Detent wheel for a two-position switch, 20,000 a year. It must rest at 0 and 90 degrees, with a crest half way.

Datum: the axis, and the rear wall's front face (z = 0, forward positive).

- Rear wall: bore 9, 4.7 thick. Front wall: z = 5.6 to 6.7, bore 15.
- Four sprung sliders at 45, 135, 225 and 315 degrees, 5.2 thick, noses of radius 1. Nose centres rest 6.1 from the axis and may move out to 9.0. Each presses with 12 N at rest and 29 N on the crest.
- A steel shaft, 6 x 4, long side level, enters from behind and ends at z = 3.8.
- In front, z = 6.8 to 10.5, a coupler drives through two notches: radius 4.5 outward, from 70 to 130 and 250 to 310 degrees. Stay inside radius 7.5. The wheel needs 20 degrees of free travel in them.

Up to 0.6 N m daily, 2 N m if something jams. Greased.

Four sliders a quarter turn apart need a valley each at both rest positions, so the wheel is a star with four equal tips. PA6 slides well when greased, and moulding makes star, hubs and drive in one piece. The gate sits on the end of a dog, off the running faces.

Rounded off, the tips reach radius 7.9 and the roots 5.0, joined by convex flanks of radius 5. That puts the slider noses at 6.1 in the valleys and just under 9 on the crests.

Hubs of 8.8 and 14.8 run in the two walls with 0.1 of play a side. The shaft's seat is 6.1 x 4.1, with a lead-in at the back.

Two dogs, radius 4.7 to 7.3, fill 40 of the notches' 60 degrees, which leaves the 20 of free travel. At 2 N m each takes 2000 / 12 = 167 N at mid radius; over 10.9 mm² that is 15 MPa of shear. The push lands some 1.9 above the dog's root, so bending is worse: 167 x 1.9 x 6 / (2.6 x 4.2²) = 42 MPa. The shaft then presses its seat's edges to about 44 MPa. Both come close to the yield of moist PA6, so dogs and seat need a test.

The part in OpenSCAD (millimetres):

```openscad
// Star wheel.

$fn = 96;

THROW = 90;  // OFF to ON, clockwise
DRAFT = 0.5;
FULL_DRAFT = 1;
PLAY = 0.1;
FRONT = 4.7;
PITCH = 8.3;
SHAFT_W = 6;
SHAFT_T = 4;
SHAFT_L = 25;
SHAFT_Z = PLAY - FRONT - 2 * PITCH;
STAR_TIP = 8;
STAR_ROOT = 4.8;
STAR_FLANK = 5;
STAR_ROUND = 1;
STAR_BORE = 9;
WEB_BORE = 15;
DETENT_ROOM = 5.6;
WEB_Z = DETENT_ROOM + 1.1;
COUPLER_H = 3.7;
DOG_R = [4.7, 7.3];
DOG_FROM = 70;
DOG_ARC = 40;
LEAD_IN = 20;

STEPS = 16;  // segments per arc
eps = 0.01;

function polar(r, angle) = r * [cos(angle), sin(angle)];

function turn(p, angle) = [
    p.x * cos(angle) - p.y * sin(angle),
    p.x * sin(angle) + p.y * cos(angle)
];

// Points of an arc; first = 1 leaves out its starting point.
function arc(centre, r, from, to, first = 0) =
    [for (i = [first:STEPS]) centre + polar(r, from + (to - from) * i / STEPS)];

// Outline of the star, with convex flanks and rounded tips and roots, moved inwards by inset.
function star(inset) =
    let (
        tip = [STAR_TIP, 0],
        root = polar(STAR_ROOT, THROW / 2),
        chord = root - tip,
        across = [chord.y, -chord.x] / norm(chord),
        flank = (tip + root) / 2 - across * sqrt(pow(STAR_FLANK, 2) - pow(norm(chord) / 2, 2)),
        // rounding of the tip
        tip_r = STAR_ROUND,
        tip_a = asin(-flank.y / (STAR_FLANK - tip_r)),
        tip_c = [flank.x + (STAR_FLANK - tip_r) * cos(tip_a), 0],
        // rounding of the root
        root_r = STAR_ROUND / 2,
        f = turn(flank, -THROW / 2),
        root_c = polar(f.x + sqrt(pow(STAR_FLANK + root_r, 2) - pow(f.y, 2)), THROW / 2),
        root_a = atan2(root_c.y - flank.y, root_c.x - flank.x),
        lobe = concat(
            arc([flank.x, -flank.y], STAR_FLANK - inset, -root_a, -tip_a, 1),
            arc(tip_c, tip_r - inset, -tip_a, tip_a, 1),
            arc(flank, STAR_FLANK - inset, tip_a, root_a, 1),
            arc(root_c, root_r + inset, root_a + 180, THROW - root_a + 180, 1)
        )
    )
    [for (i = [0:360 / THROW - 1]) for (p = lobe) turn(p, i * THROW)];

// Outline of a dog, a sector of a ring, moved inwards by inset.
function dog(inset) =
    let (
        r0 = DOG_R[0] + inset,
        r1 = DOG_R[1] - inset,
        a0 = asin(inset / r0),
        a1 = asin(inset / r1),
        end = DOG_FROM + DOG_ARC
    )
    concat(
        arc([0, 0], r1, DOG_FROM + a1, end - a1),
        arc([0, 0], r0, end - a0, DOG_FROM + a0)
    );

// Solid between two outlines with equal numbers of points, bottom at z0 and top at z1.
module loft(z0, z1, bottom, top) {
    n = len(bottom);
    polyhedron(
        points = concat(
            [for (p = bottom) [p.x, p.y, z0]],
            [for (p = top) [p.x, p.y, z1]]
        ),
        faces = concat(
            [[for (i = [0:n - 1]) i]],
            [[for (i = [n - 1:-1:0]) n + i]],
            [for (i = [0:n - 1]) [i, n + i, n + (i + 1) % n]],
            [for (i = [0:n - 1]) [i, n + (i + 1) % n, (i + 1) % n]]
        ),
        convexity = 6
    );
}

// Round boss from z0 to z1, narrowing by the draft angle.
module boss(z0, z1, r, angle = DRAFT) {
    h = abs(z1 - z0);
    translate([0, 0, z0])
        mirror([0, 0, z1 < z0 ? 1 : 0])
            cylinder(h = h, r1 = r, r2 = r - h * tan(angle));
}

// Two opposed sectors of a ring.
module dogs(z0, z1) {
    for (start = [0, 180])
        rotate(start)
            loft(z0 - eps, z1, dog(-eps * tan(DRAFT)), dog((z1 - z0) * tan(DRAFT)));
}

// The shaft's seat in a hub, with a lead-in at the back.
module shaft_seat(z0, z1) {
    translate([-(SHAFT_W + PLAY) / 2, -(SHAFT_T + PLAY) / 2, z0 - eps])
        cube([SHAFT_W + PLAY, SHAFT_T + PLAY, z1 - z0 + eps]);

    mouth = [SHAFT_W + 0.4, SHAFT_T + 0.4] + 2 * eps * tan(LEAD_IN) * [1, 1];
    end = [SHAFT_W + 0.4, SHAFT_T + 0.4] - 2 * tan(LEAD_IN) * [1, 1];
    translate([0, 0, z0 - eps])
        linear_extrude(height = 1 + eps, scale = [end.x / mouth.x, end.y / mouth.y])
            square(mouth, center = true);
}

module wheel() {
    difference() {
        union() {
            loft(PLAY, DETENT_ROOM - PLAY,
                 star((DETENT_ROOM - 2 * PLAY) * tan(DRAFT)), star(0));
            boss(PLAY, -FRONT, STAR_BORE / 2 - PLAY);
            boss(DETENT_ROOM - PLAY, WEB_Z, WEB_BORE / 2 - PLAY);
            dogs(WEB_Z, WEB_Z + COUPLER_H);
        }
        shaft_seat(-FRONT, SHAFT_Z + SHAFT_L + 3 * PLAY);
        for (i = [0:360 / THROW - 1])  // coring
            rotate(i * THROW)
                translate([STAR_TIP - 2.5, 0, 0])
                    boss(PLAY - eps, DETENT_ROOM - PLAY, 0.9 + eps * tan(FULL_DRAFT), FULL_DRAFT);
    }
}

wheel();
```
